Slurry passes from a trough through a short duct up into a pump. I need the duct's bottom.

Use the screws' axis as datum, y to the rear, z up. The trough's outer radius is 150 mm, and its openings reach down to 45° below the rear horizontal. The lowest row spans 45° to 29°. The duct's side walls are 250 mm apart inside. Its roof is a plate with its underside at z 40, reaching back to y 387. The pump's 100 mm inlet is in that roof at y 275. Stones of 40 mm must pass.

When the robot leaves its ramp, the ground comes within 158 mm of the axis and rises 14° toward the rear. If the openings clog, the pump can pull 0.9 bar of vacuum. All joints are tight. One per robot, 40 a year.

A level floor from the trough at z −132 would run about 48 mm into the ground by y 300. So this one climbs at 15°, nearly parallel to the ground line, and keeps more than 8 mm from it.

Its front edge meets the trough at z −132. The lowest openings end at −106, so silt can settle on a ledge 26 mm deep. At y 300 it bends up more steeply and closes against the roof at y 365. The second slope turns the flow up into the inlet, and under the middle of the inlet the duct is still about 117 mm high, enough for stones.

The front edge (INTAKE_LOW) lies that low to let stones out of the lowest openings. From z −110, just under them, the floor would pass only 28 mm from their upper edge, at y 131 and z −73, and stones between 28 and 40 mm would lodge there. From −132 the gap is nearly 42 mm, and 8 mm is left to the ground, as much as under the trough. The designer of the side walls is asked to start them at y 71, where the floor starts, and to let them reach no more than 4 mm below it. That keeps them 4 mm off the ground.

It is one piece of 4 mm S235, 250 mm wide, laser cut and folded once with a 5 mm radius. All its edges are welded.

At 0.9 bar, a strip clamped between the side walls sees 0.09 × 250² / 12 = 469 N mm per mm of length, or 176 MPa. That is below yield at 235 MPa.

CAD program (CadQuery, mm):

```python
"""Intake floor."""

import math
import cadquery as cq

TROUGH_R = 150
TROUGH_T = 4
PUMP_AT = (10, 275, 50)
SEAT_T = 10
INTAKE_W = 250
BEND_R = 5

INTAKE_LOW, INTAKE_KNEE, INTAKE_BACK = -132, 300, 365  # level at which the floor's upper face meets the trough, its bend, its end
INTAKE_RISE = 15  # the floor climbs behind the trough, to clear the ground at the foot of the ramp
RISE = math.radians(INTAKE_RISE)
INTAKE_TOE = (
    math.sqrt(TROUGH_R**2 - INTAKE_LOW**2) + TROUGH_T / 2 * math.sin(RISE),
    INTAKE_LOW - TROUGH_T / 2 * math.cos(RISE),
)
INTAKE_BEND = INTAKE_TOE[1] + (INTAKE_KNEE - INTAKE_TOE[0]) * math.tan(RISE)
INTAKE_TOP = PUMP_AT[2] - SEAT_T - 1.2
RAMP = math.atan2(INTAKE_TOP - INTAKE_BEND, INTAKE_BACK - INTAKE_KNEE)


def beside(point, angle, distance):
    """The point at a distance to the upper side of a line that runs at angle."""
    return (point[0] - distance * math.sin(angle), point[1] + distance * math.cos(angle))


def face_line(distance):
    """Toe, knee and back of the sheet's face at a distance from its middle."""
    return [
        beside(INTAKE_TOE, RISE, distance),
        beside((INTAKE_KNEE, INTAKE_BEND), (RISE + RAMP) / 2, distance / math.cos((RAMP - RISE) / 2)),
        beside((INTAKE_BACK, INTAKE_TOP), RAMP, distance),
    ]


upper = face_line(TROUGH_T / 2)
lower = face_line(-TROUGH_T / 2)

# Leads the slurry from the trough to the pump's eye
floor = (
    cq.Workplane("YZ")
    .polyline(upper + lower[::-1])
    .close()
    .extrude(INTAKE_W / 2, both=True)
    .edges(cq.selectors.NearestToPointSelector((0, *upper[1])))
    .fillet(BEND_R)
    .edges(cq.selectors.NearestToPointSelector((0, *lower[1])))
    .fillet(BEND_R + TROUGH_T)
)

result = floor
```
